Keep the upper bearing of a small rotary actuator in its housing, against 20 N of upward pull; 2,000 a year. Take the floor of the housing's recess, on the shaft's axis, as datum.

The recess is 20 mm across and 2 mm deep, and the housing's rear face cuts it off 5.5 mm behind the axis. The bearing is 10 mm across and open, and its top stands 1.1 mm above the floor. Its outer ring is 0.7 mm thick, its inner ring 6.4 mm across. Leave 0.1 mm of end play, and keep dirt out of the bearing. The 5 mm shaft passes through.

Three M2 pan head screws, heads 3.5 × 0.9, sit at radius 7.6 mm: one straight ahead, two at 21° behind the sideways line. A plate may lie on the housing and locate on a 10 mm h9 diameter. A lever turns 4 mm above the floor.

I turn it from 6061-T6 and anodise it. The rim and the bearing seat are cut in one chucking, so the part centres on the bearing.

The flange is 19.9 mm across and 1.9 mm thick, 0.1 mm below the housing's top, and the screw heads sink 1 mm into it, so a plate lies flat. A milled flat 5.45 mm behind the axis keeps it inside the rear face.

The seat is 1.2 mm deep, which gives the 0.1 mm of play over the bearing. Inside 8.6 mm it is relieved by another 0.2 mm, so only the outer ring is touched. The shaft hole is 6 mm, smaller than the inner ring, and the narrow gap above that ring shields the open bearing.

The boss is 9.98 mm across and ends 3.5 mm above the floor, 0.5 mm under the lever.

The part in build123d (millimetres):

```python
"""Retainer."""

from math import cos, radians, sin
from build123d import *

EDGE, FINE_EDGE, THREAD_EDGE = 0.2, 0.15, 0.1  # broken edges
LEAD_IN = 0.3
REAR_Y = -5.5
RECESS_D, RECESS_DEPTH = 20, 2
UPPER_OD = 10
UPPER_W = 3
UPPER_RING_T = 0.7
UPPER_SEAT_D = UPPER_OD + 0.01
UPPER_SINK = 1.9  # so deep the upper bearing sits in the body, with its ball track; the rest of it pilots the retainer
END_PLAY = 0.1
RETAINER_D, FLANGE_H, RETAINER_FLAT = RECESS_D - 0.1, RECESS_DEPTH - 0.1, -REAR_Y - 0.05
BOSS_D, BOSS_TOP = 10 - 0.02, RECESS_DEPTH + 1.5  # centring boss, 10 h9
RETAINER_HOLE_D = 6
RETAINER_SEAT = UPPER_W - UPPER_SINK + END_PLAY
RING_RELIEF_D, RING_RELIEF = UPPER_OD - 2 * UPPER_RING_T, 0.2  # only the outer ring is touched; the narrow gap over the inner ring shields the open bearing
RETAINER_SCREW_R, RETAINER_SCREW_ANGLES = 7.6, (90, 180 + 21, -21)
PAN_BORE_D, PAN_BORE_DEPTH, PAN_HOLE_D = 3.8, 1, 2.2  # no deeper: the actuator's piston runs under the front screw, and the tip of an M2 x 3 stays 0.3 off it


def retainer_screws():
    return [(RETAINER_SCREW_R * cos(radians(a)), RETAINER_SCREW_R * sin(radians(a))) for a in RETAINER_SCREW_ANGLES]


def turned(outline, mode=Mode.ADD):
    """Revolves a half section of (radius, z) points about z."""
    with BuildSketch(Plane.XZ) as section:
        Polygon(*outline, align=None)
    return revolve(section.sketch, Axis.Z, mode=mode)


with BuildPart() as retainer:
    turned([(UPPER_SEAT_D / 2 + FINE_EDGE, 0), (RETAINER_D / 2 - LEAD_IN, 0), (RETAINER_D / 2, LEAD_IN),
            (RETAINER_D / 2, FLANGE_H - EDGE), (RETAINER_D / 2 - EDGE, FLANGE_H), (BOSS_D / 2, FLANGE_H),
            (BOSS_D / 2, BOSS_TOP - LEAD_IN), (BOSS_D / 2 - LEAD_IN, BOSS_TOP), (RETAINER_HOLE_D / 2, BOSS_TOP),
            (RETAINER_HOLE_D / 2, RETAINER_SEAT + RING_RELIEF), (RING_RELIEF_D / 2, RETAINER_SEAT + RING_RELIEF), (RING_RELIEF_D / 2, RETAINER_SEAT),
            (UPPER_SEAT_D / 2, RETAINER_SEAT), (UPPER_SEAT_D / 2, FINE_EDGE)])
    with Locations((0, -RETAINER_FLAT, 0)):
        Box(RETAINER_D, RETAINER_D, FLANGE_H, align=(Align.CENTER, Align.MAX, Align.MIN), mode=Mode.SUBTRACT)
    chamfer(retainer.edges().filter_by(Axis.X), THREAD_EDGE)
    with Locations(*[(x, y, FLANGE_H) for x, y in retainer_screws()]):
        CounterBoreHole(PAN_HOLE_D / 2, PAN_BORE_D / 2, PAN_BORE_DEPTH)

result = retainer.part
```
